In a toy's gearbox this gear takes the drive from the motor and hands it on, slowing it 4:1 and then 3:1. Distances are from the toy's middle plane: the motor's 8-tooth pinion (module 0.5, 20°, shifted out by half a module) lies at 7 to 11 mm, and the next wheel, with 30 teeth shifted in by half a module, at 6.2 to 8.2 mm; each is on an axis 10 mm away. It runs on a fixed 2 mm steel pin between posts at 4.45 and 11.15 mm, at 2,000 rpm with 2.8 mN m, and up to 6 mN m when the toy's clutch slips. The yearly need is 200,000.

Ratio and centre distances settle the teeth: 32 on the wheel to meet the motor's 8, and 10 on the pinion to turn the 30-tooth wheel. Both are moulded in one piece of acetal, so no press fit has to carry the torque, and acetal runs on a steel pin without a bush.

A 10-tooth pinion would be undercut at 20°, so it is shifted out by half a module and the wheel in by the same; the centres stay at 10 mm. The wheel is 2 mm wide. The pinion is 4.4 mm wide, so that it covers the next wheel's full face and reaches on to the post that keeps the gear in place.

The load is small: 6 mN m at 2.5 mm radius is 2.4 N on a tooth. The 2.1 mm bore leaves 1 mm of wall under the pinion's roots. At 6.4 mm long the gear has 0.3 mm of end float.

The model, in build123d:

```python
"""First gear. z = 0 is the wheel's outer face, 11 mm from the toy's middle plane; z points away from that plane."""

import math
from build123d import *

RIB_DRAFT = 0.6
MODULE, SHIFT, BACKLASH = 0.5, 0.5, 0.08
FIRST_TEETH = 32
PINION_TEETH = 10
WHEEL_W = 2
PINION_W = 4.4
GEAR_BORE = 2.1


def sin(angle):
    return math.sin(math.radians(angle))


def cos(angle):
    return math.cos(math.radians(angle))


def tan(angle):
    return math.tan(math.radians(angle))


def post(at, z0, z1, d, draft=RIB_DRAFT):
    """A round post or hole, d across at z0, that widens toward z1."""
    plane = Plane((at[0], at[1], z0), x_dir=(1, 0, 0), z_dir=(0, 0, z1 - z0))
    return Solid.make_cone(d / 2, d / 2 + abs(z1 - z0) * tan(draft), abs(z1 - z0), plane) if draft else Solid.make_cylinder(d / 2, abs(z1 - z0), plane)


def teeth(count, z0, z1):
    """Involute teeth, 20 degrees. Pinions are shifted out and wheels in, so that no tooth is undercut.

    With all play taken up the contact ratio is 1.16 at the motor and 1.2 or more in the other stages.
    """
    pinion, pitch = count <= PINION_TEETH, MODULE * count / 2
    shift, base, involute = SHIFT if pinion else -SHIFT, pitch * cos(20), lambda a: math.tan(a) - a
    addendum = 0.9 if pinion else 1 if count == FIRST_TEETH else 1.15
    tip, root = pitch + MODULE * (shift + addendum), pitch + MODULE * (shift - (1.35 if count == PINION_TEETH else 1.2 if pinion else 1.1))
    thick = MODULE * (math.pi / 2 + 2 * shift * tan(20)) - BACKLASH * (0.25 if pinion else 0.75)
    half = lambda r: math.degrees(thick / 2 / pitch + involute(math.radians(20)) - involute(math.acos(min(base / r, 1))))
    start = max(base, root + 0.1)
    with BuildPart() as gear:
        with BuildSketch(Plane.XY.offset(z0)):
            with BuildLine():
                for k in range(count):
                    at = lambda r, s, step=0: (r * cos((k + step) * 360 / count + s * half(r)), r * sin((k + step) * 360 / count + s * half(r)))
                    for s in (-1, 1):
                        ThreePointArc(at(start, s), at((start + tip) / 2, s), at(tip, s))
                    Line(at(tip, -1), at(tip, 1))
                    Polyline(at(start, 1), at(root, 1), at(root, -1, 1), at(start, -1, 1))
            make_face()
        extrude(amount=z1 - z0)
    return gear.part


count = FIRST_TEETH

with BuildPart() as gear:
    add([teeth(count, -WHEEL_W, 0), teeth(PINION_TEETH, -WHEEL_W - PINION_W, -WHEEL_W)])
    add(post((0, 0), -8, 1, GEAR_BORE, 0), mode=Mode.SUBTRACT)

result = gear.part
```
